An arm exoskeleton has two straight rails, one each side of the upper arm. This part joins them behind the arm, midway up; a matching piece joins them in front.

Measured from the arm's centreline:
- The rails are 20 mm wide, and their inner faces lie 59 mm out on each side.
- The front piece's ends, 2 mm thick, already lie against those faces and reach 10 mm behind the rails' middle.
- Two 4 mm rivets per rail, on its middle line, 6.5 mm above and below the part's mid-height, join all three layers.
- The wearer's arm is up to 95 mm across.
- Muscles hang behind; stay within 80 mm of the centreline.

Load: air muscles pull up to 840 N on the outer rail alone, 65 mm below this part and 12.5 mm outside the rail's middle. The two joining pieces help to pass this on to the wearer.

Twenty are needed a year, for use against clothing.

The pull comes on one rail only, so this is a working link that bends, not just a spacer. I estimate up to 270 MPa in it when the arm is blocked, still to be tested. That is beyond 5052 sheet and within 7075-T6, so it is a 25 × 2 mm strip of 7075.

At twenty a year it is laser-cut flat with its holes, rolled, and tumbled so that no edge catches on a sleeve. The outside corner radius is 47 mm, which is gentle for this hard alloy.

Its outer faces lie 57 mm from the centreline, so that it nests inside the front piece. That leaves 110 mm between its inner faces, or about 105 mm between rivet heads, for a 95 mm arm. The ends run 10 mm past the rivets, to the rail's front edge, and lap the front piece by 20 mm. The holes are 4.1 mm, close on the 4 mm rivets, so that the joint can slip little under the one-sided load.

CAD program (build123d, mm):

```python
"""Middle rear band. z runs up the arm's centreline from the elbow's axis, 90 mm below the band's mid-height; +y is behind the arm."""

from build123d import *

RAIL_W = 20
RAIL_T = 3
BAND_W = 25
BAND_T = 2
UPPER_HALF = 59
BAND_R = 49
MID_Z = 90
BAND_RIVET = 6.5
CLOSE_RIVET_4 = 4.1
HALF_TURN = Rot(0, 0, 180)
TO_X = Rot(0, 90, 0)


def drilled(solid, places, diameter, depth=12):
    """Holes along z of each place, through whatever lies within depth / 2 of it."""
    with BuildPart() as piece:
        add(solid)
        with Locations(*places):
            Cylinder(diameter / 2, depth, mode=Mode.SUBTRACT)
    return piece.part


def rolled(plane, width, height, radius, thickness, keep, length):
    """The part within keep (x0, y0, x1, y1) of a rounded hoop of strip about the plane's origin, centred on the plane."""
    with BuildPart() as piece:
        with BuildSketch(plane):
            RectangleRounded(width, height, radius)
            RectangleRounded(width - 2 * thickness, height - 2 * thickness, radius - thickness, mode=Mode.SUBTRACT)
            with Locations(keep[:2]):
                Rectangle(keep[2] - keep[0], keep[3] - keep[1], align=Align.MIN, mode=Mode.INTERSECT)
        extrude(amount=length / 2, both=True)
    return piece.part


FAR = 500


def rail_rivets(z):
    """On the outer face of the upper rail at +x."""
    return [Pos(UPPER_HALF + RAIL_T, 0, z + d) * TO_X for d in (-BAND_RIVET, BAND_RIVET)]


def both_sides(places):
    return [turn * p for turn in (Location(), HALF_TURN) for p in places]


inset = BAND_T
keep = (-FAR, -RAIL_W / 2, FAR, FAR)

across = 2 * (UPPER_HALF - inset)

result = drilled(rolled(Plane.XY.offset(MID_Z), across, across, BAND_R - inset, BAND_T, keep, BAND_W), both_sides(rail_rivets(MID_Z)), CLOSE_RIVET_4, 16)
```
